Job: roll along the underside of a steel rail and stop a hanging vehicle from pitching.

- Rail: 30 mm wide, its edges rounded by 3 mm, painted, 24 mm above the roller's axis. Bends go down to 1 m radius.
- The roller runs 78 mm ahead of the vehicle's load wheel, which itself has 0.9 mm of side play on the rail with its rounded edges. It should keep the vehicle's lower part in line with the rail.
- It turns on two flanged ball bearings, 8 x 22 x 7 mm, with flanges 25 mm across and 1.5 mm thick, one from each side.
- A fork 44 mm wide inside holds the 8 mm pin; a 1 mm shim lies at each bearing.
- The fork's web passes 32 mm below the axis.
- Load: about 400 N on a gradient, up to 1,000 N in an emergency stop.
- It should run quietly and spare the paint.
- Ten a year, indoors.

Acetal runs quietly on painted steel and turns cleanly, and ten a year are quickly made on a lathe.

The tread is 48 mm across, as the rail's height above the axis demands. Flanges of 60 mm reach 6 mm up the rail's sides and stay 2 mm clear of the web below.

The bend sets the width between flanges. At 78 mm from the wheel a 1 m bend carries the rail 78² / 2,000 = 3.0 mm aside. The tread is 34 mm wide, so the rail has 2 mm each side, and the wheel adds 0.9 mm. That alone is 0.1 mm short, and the roller also stands 4.5° askew to the rail there. So the flanges' inner faces open by another 1.5 mm toward their rims. They come closest to the rail about 10 mm beyond the roller's axis, where the bend has carried it 88² / 2,000 = 3.9 mm aside. The cone adds 1.2 mm there, which makes 4.1 mm of room: just enough.

The bearings press into a straight bore of 21.95 mm, made in the same chucking as the tread. Their flanges lie in recesses 1.5 mm deep, flush with the ends. At 41.7 mm plus two shims the roller has 0.3 mm of play in the fork. Under the tread 13 mm of solid acetal carries the load.

The part in CadQuery (millimetres):

```python
"""Roller. The bearings' flanges lie sunk in its faces."""

import cadquery as cq

RAIL_LOW_H = 100
RAIL_WIDE = 30
PIVOT_H = 76
ROLLER_FLANGE_D = 60
ROLLER_WIDE = 41.7
ROLLER_D = 2 * (RAIL_LOW_H - PIVOT_H)
ROLLER_BEARING = (8, 22, 7, 25, 1.5)  # F608: bore, outside, width, flange, its width
ROLLER_GAP, ROLLER_FLARE = RAIL_WIDE + 4, 1.5  # its coned flanges leave room for bends of 1 m
PLASTIC_PRESS = 0.05


def turned(*profile):
    """Revolves (radius, z) points about Z."""
    return cq.Workplane("XZ").polyline(profile).close().revolve(360, (0, 0, 0), (0, 1, 0))


bore, recess, half = (ROLLER_BEARING[1] - PLASTIC_PRESS) / 2, ROLLER_BEARING[3] / 2 + 0.25, ROLLER_WIDE / 2
sunk = half - ROLLER_BEARING[4]
side = [
    (bore, sunk - 0.4),
    (bore + 0.4, sunk),
    (recess, sunk),
    (recess, half),
    (ROLLER_FLANGE_D / 2, half),
    (ROLLER_FLANGE_D / 2, ROLLER_GAP / 2 + ROLLER_FLARE),
    (ROLLER_D / 2, ROLLER_GAP / 2),
]

result = turned(*side, *[(r, -z) for r, z in side[::-1]])
```
